- A caster rocker swings on rubber bushes round an M16 x 140 bolt. This part passes the bolt's clamping force to the bushes and lets the frame carry the bolt's rear end.
- Datum: the rear end of the bushes' steel cores, which are 24 mm outside and 16.2 inside.
- The bolt's thread starts in a fixed boss 100 mm ahead of the datum and should engage about 16 mm.
- A frame plate 8 mm thick, with a 24.2 mm hole, lies from 12 to 20 mm behind the datum. It mustn't be bent by tightening the bolt.
- The bolt's head is 24 mm across.
- Up to about 4.3 kN across the axis at a kerb. Wet and dirty.
- Quantity: 400 a year.

If the bolt's head bore on the frame plate, tightening would bend the plate before it gripped the cores. So a sleeve slides through the plate and takes the clamping force itself.

It is 24 mm outside, 0.2 under the hole, and 16.2 inside, like the cores it presses on. The length follows from the bolt: 140 - 100 - 16 = 24 mm. That puts the head 4 mm behind the plate, free of it.

I turn it from S235 and zinc-plate it, since it must still slide when the bolt is next undone. 4.3 kN on 24 x 8 mm is 22 MPa. The end faces have 161 mm² between their chamfers and countersinks, so I keep the bolt's tension to about 35 kN. That presses them with 217 MPa, just under the 225 at which S235 bar of this thickness yields. Both outer edges are broken by 0.5 mm.

The fillet under an M16 cap screw's head can be 17.7 mm across, so it would ride on the edge of a plain 16.2 mm bore, and the head wouldn't seat flat. So the bore is countersunk at 90° to 18 mm, at both ends so that the sleeve fits either way round.

The part in CadQuery (millimetres):

```python
"""Rocker sleeve."""

import cadquery as cq

ROCKER_HUB = (48, 40, 98)
ROCKER_HUB_X = 261
ROCKER_CORE_D = 24
ROCKER_BOLT_X = 384
COUNTERSINK_D = 18  # the fillet under the bolt's head can be 17.7 across


def sleeve(d, inside, length, edge=0.5):
    """A turned bush with broken edges."""
    return (
        cq.Workplane("XY")
        .circle(d / 2)
        .extrude(length)
        .edges("%CIRCLE")
        .chamfer(edge)
        .faces(">Z")
        .workplane()
        .hole(inside)
    )


def make_rocker_sleeve():
    """It slides in the frame plate, so the bolt clamps the cores of both bushes against the boss."""
    length = ROCKER_BOLT_X - ROCKER_HUB_X - ROCKER_HUB[2] - 1
    inside = 16.2
    return (
        sleeve(ROCKER_CORE_D, inside, length)
        .edges("%CIRCLE")
        .edges(cq.selectors.RadiusNthSelector(0))
        .chamfer((COUNTERSINK_D - inside) / 2)  # 90 degrees
    )


result = make_rocker_sleeve()
```
